In a robot's drive, toothed belts carry torque from a middle wheel to the end wheels at equal speed. This part fixes a belt to the side of a wheel.

- Belt: 5 mm pitch, round teeth, 15 mm wide, 800 mm long; shafts 295 mm apart, no tensioner.
- Datum: the wheel's side face. A round spigot, 28 mm across and 4 mm high, stands on it, with six pilot holes for 4.2 mm tapping screws on a 21 mm radius.
- On middle wheels, a metal hub with a flange 52 mm across and 4 mm thick seats 4 mm from the datum, under the same screws.
- Room: 45 mm radius, 21 mm from the datum.
- Torque: up to 16.3 N m, either way.
- Indoor carpet dust.
- Eight a year.

Equal wheel speeds mean equal pulleys, and the belt settles their size: (800 - 2 x 295) / 5 = 42 teeth. The pull is 16.3 N m / 33.4 mm = 490 N, spread over about 21 teeth, which PA12 can carry. Printing from nylon powder forms teeth and flanges in one piece without a cutter or mould, which suits eight pieces.

Flanges 1.5 mm thick on both sides leave 16 mm for the 15 mm belt, so each pulley keeps its own belt in place. The total width is 19 mm. A 56 mm cup takes the hub's flange and the screw heads, and leaves 2.6 mm of nylon under the tooth grooves. The web is 4 mm thick, level with the spigot, so the hub seats on it. A 28.3 mm bore centres the pulley on the spigot, and six 4.5 mm holes match the pilots. With three screws fitted, each carries 16.3 / (3 x 0.021) = 260 N.

The model, in CadQuery:

```python
"""Pulley. 42 teeth HTD 5M between two flanges; z = 0 lies on the wheel."""

import math
import cadquery as cq

NO_4 = 2.84
CLEAR = {NO_4: 3.2, 4: 4.5, 5: 5.5, 6: 6.6, 8: 9, 10: 10.5}
SPIGOT_D = 28
BOLT_R = 21
BELT_PITCH = 5
PULLEY_TEETH = 42
BELT_LAND = 0.57
PULLEY_R = PULLEY_TEETH * BELT_PITCH / (2 * math.pi)
PULLEY_W, PULLEY_WEB, PULLEY_CUP, PULLEY_FLANGE = 19, 4, 56, 1.5

crown = PULLEY_R - BELT_LAND
grooves = (
    cq.Workplane("XY")
    .polarArray(crown - 0.4, 0, 360, PULLEY_TEETH)
    .circle(1.85)
    .extrude(PULLEY_W)
)
flange = cq.Workplane("XY").circle(crown + 3).extrude(PULLEY_FLANGE)

pulley = (
    cq.Workplane("XY")
    .circle(crown)
    .extrude(PULLEY_W - PULLEY_FLANGE)
    .cut(grooves)
    .union(flange)
    .union(flange.translate((0, 0, PULLEY_W - PULLEY_FLANGE)))
    .faces(">Z")
    .workplane(origin=(0, 0, 0))
    .hole(PULLEY_CUP, PULLEY_W - PULLEY_WEB)
    .faces("<Z")
    .workplane(origin=(0, 0, 0))
    .hole(SPIGOT_D + 0.3)
    .faces("<Z")
    .workplane(origin=(0, 0, 0))
    .polarArray(BOLT_R, 0, 360, 6)
    .hole(CLEAR[4])
)

result = pulley
```
